Backbone of a small filming quadcopter, 6,000 a year. Sizes in mm from the centre of the motor square, x aft, y right.

1. Motors hang below at (±43.8, ±43.8), each on four M2 screws on a 9 circle, in line with x and y.
2. M2 screws: posts (0, ±25), (-34, 0), (40, 0); circuit board (±18, 0), (0, ±18); tail (50.5, ±6).
3. M2 press nuts with 3.2 shanks: (-23.6, ±12.8), (18.6, ±12.8).
4. Damper necks: 3 across at (-62.7, ±17.6), (-42.5, ±17.6); 5 across at (-53.4, ±19), (-33, ±22.5).
5. An aerial lead needs a 3.4 opening at (47.3, 0); two battery leads pass near (33, -14).
6. A camera cradle, 24.4 wide, stands through it forward of x -51.
7. The battery lies over the middle on a 2 thick pad, clear of screw heads.
8. Each motor lifts 2.9 N; 50 N on one mustn't bend it.
9. Light, and open above the 76 propellers.

This plate carries everything else, and the 50 N on a motor sizes it. I rout it from 2.5 mm 7075-T6 sheet: one outline with narrow arms, so little metal lies over the propellers. The narrowest strut of a motor's arm, beside a tail window, is 5.1 wide and 30 from the motor's axis. Carrying the load alone, it would see 50 x 30 / (5.1 x 2.5² / 6) = 282 MPa, against a yield of 503. A 2 mm sheet would halve the arms' stiffness.

The nose is a fork, 28.8 wide inside, which clears the cradle by 2.2 a side. Windows lighten the nose and tail, and the left rear one passes the battery leads. A pocket 1.5 deep underneath takes out 4.5 g and leaves full thickness round the board's screws. Five screw seats near the battery are sunk by 0.6. The upper edges are broken by 0.25.

CAD program (FreeCAD, mm):

```python
"""Main plate."""

import math
import FreeCAD as App
import Part
from FreeCAD import Vector

DIAGONAL = 124
ARM = DIAGONAL / 2 / math.sqrt(2)  # a motor's x and y
ROTORS = {"front left": (-1, -1), "rear left": (1, -1), "rear right": (1, 1), "front right": (-1, 1)}
MOTORS = [(sx * ARM, sy * ARM) for sx, sy in ROTORS.values()]
SIDE_POST, FRONT_POST, REAR_POST = 25, -34, 40
POSTS = [(0, -SIDE_POST), (0, SIDE_POST), (FRONT_POST, 0), (REAR_POST, 0)]
STACK = 25.5  # standard square pattern of flight boards and video units, set diagonally
STACK_R = STACK / math.sqrt(2)
STACK_SCREWS = [(0, -STACK_R), (0, STACK_R), (STACK_R, 0), (-STACK_R, 0)]
M2_CLEAR = 2.2
SINK_D, SINK = 4, 0.6  # seats of the heads beside the battery
PRESS_SHANK_D = 3.2
PLATE_T = 2.5
EDGE_BREAK = 0.25
MOTOR_PCD = 9
PLATE_NOSE = [(-44.5, 14.4, 2.5), (-66.7, 14.4, 1), (-66.7, 17, 3), (-61.3, 22.6, 4), (-52, 23.8, 12), (-45.5, 22.3, 10), (-38.5, 24.2, 4), (-33.8, 30, 2.5)]
MOTOR_PAD = [(-2.9, -7.2, 2), (2, -7.2, 3), (2.8, -2.9, 2), (7.3, -2.2, 3), (7.3, 7.3, 6.8), (-2.2, 7.3, 3), (-2.9, 2.8, 2), (-7.2, 2, 3), (-7.2, -2.9, 2)]  # about the motor
PLATE_SIDE = [(19.5, 22.9, 5), (8.7, 22.9, 4), (3.5, 27.9, 5)]
PLATE_TAIL = [(35.6, 30.6, 1.5), (54.7, 9.3, 3)]
NOSE_WINDOW = [(-26.8, 3, 1.2), (-26.8, 13, 2), (-29.5, 16.6, 2), (-38.5, 8, 2), (-38.5, 3, 1.2)]
TAIL_WINDOW = [(21.8, 10.6, 4), (30, 6.6, 12), (42.5, 3.9, 5), (49, 8.2, 1.2), (30, 26.3, 2.5), (21.8, 17.9, 4)]
SPINE_WINDOWS = [[(27.7, 4.1, 1.1), (24.3, 5.2, 1.1), (21.6, 2, 1.5)], [(37, 0.9, 1.05), (31, 2.3, 1.05)]]
COAX_X, COAX_D = 47.3, 3.4  # way for the video aerial's lead
PLATE_POCKET, PLATE_POCKET_DEEP = [(x, y, 2.5) for x, y in ((-14.5, 4), (-20, 7), (-17.5, 18), (-7, 18), (-3.5, 14.5), (3.5, 14.5), (7, 18), (14.5, 18))], 1.5
BARS = [-23.6, 18.6]
BAR_SCREW = 12.8
BIG_DAMPERS = [(x, s * y) for x, y in ((-53.4, 19), (-33, 22.5)) for s in (-1, 1)]
BIG_NECK = 5
SMALL_DAMPERS = [(x, s * 17.6) for x in (-62.7, -42.5) for s in (-1, 1)]
SMALL_NECK = 3
TAIL_SCREWS = [(50.5, -6), (50.5, 6)]


def outline(corners):
    """A face through corners (x, y) or (x, y, radius)."""
    if sum(a[0] * b[1] - b[0] * a[1] for a, b in zip(corners, corners[1:] + corners[:1])) < 0:
        corners = corners[::-1]
    points, arcs = [Vector(c[0], c[1], 0) for c in corners], []
    for k, corner in enumerate(corners):
        here, radius = points[k], corner[2] if len(corner) > 2 else 0
        back, on = (points[k - 1] - here).normalize(), (points[(k + 1) % len(points)] - here).normalize()
        half = math.acos(max(-1, min(1, back.dot(on)))) / 2
        reach = radius / math.tan(half)
        middle = here + (back + on).normalize() * (radius / math.sin(half) - radius) if radius else None
        arcs.append((here + back * reach, middle, here + on * reach))
    edges = []
    for (start, middle, end), following in zip(arcs, arcs[1:] + arcs[:1]):
        if middle is not None:
            edges.append(Part.Arc(start, middle, end).toShape())
        if (following[0] - end).Length > 1e-6:
            edges.append(Part.LineSegment(end, following[0]).toShape())
    return Part.Face(Part.Wire(edges))


def flipped(corners):
    """The same corners on the other side of the centre line."""
    return [(x, -y, *rest) for x, y, *rest in reversed(corners)]


def both_sides(corners):
    return corners + [c for c in flipped(corners) if c[1]]


def plate_outline():
    def pad(sx):
        return [(sx * (ARM + x), ARM + y, r) for x, y, r in MOTOR_PAD]

    side = [(-x, y, r) for x, y, r in PLATE_SIDE] + PLATE_SIDE[::-1]
    return both_sides(PLATE_NOSE + pad(-1) + side + pad(1)[::-1] + PLATE_TAIL)


PLATE_WINDOWS = [NOSE_WINDOW, flipped(NOSE_WINDOW), TAIL_WINDOW, flipped(TAIL_WINDOW), *map(both_sides, SPINE_WINDOWS)]
MOTOR_SCREWS = [(x + MOTOR_PCD / 2 * dx, y + MOTOR_PCD / 2 * dy) for x, y in MOTORS for dx, dy in ((1, 0), (0, 1), (-1, 0), (0, -1))]
BAR_SCREWS = [(x, s * BAR_SCREW) for x in BARS for s in (-1, 1)]
SUNK = POSTS[:2] + STACK_SCREWS[:3]
PLATE_HOLES = {M2_CLEAR: MOTOR_SCREWS + POSTS + STACK_SCREWS + TAIL_SCREWS, SMALL_NECK: SMALL_DAMPERS, PRESS_SHANK_D: BAR_SCREWS,
               COAX_D: [(COAX_X, 0)], BIG_NECK: BIG_DAMPERS}

plate = outline(plate_outline()).extrude(Vector(0, 0, PLATE_T))
for window in PLATE_WINDOWS:
    plate = plate.cut(outline(window).extrude(Vector(0, 0, PLATE_T)))
plate = plate.makeChamfer(EDGE_BREAK, [e for e in plate.Edges if e.CenterOfMass.z > PLATE_T - 0.01])
for d, places in PLATE_HOLES.items():
    plate = plate.cut([Part.makeCylinder(d / 2, PLATE_T + 2, Vector(x, y, -1)) for x, y in places])
plate = plate.cut([Part.makeCylinder(SINK_D / 2, SINK, Vector(x, y, PLATE_T - SINK)) for x, y in SUNK])
plate = plate.cut(outline(both_sides(PLATE_POCKET)).extrude(Vector(0, 0, PLATE_POCKET_DEEP)))

result = plate
Part.show(result)
```
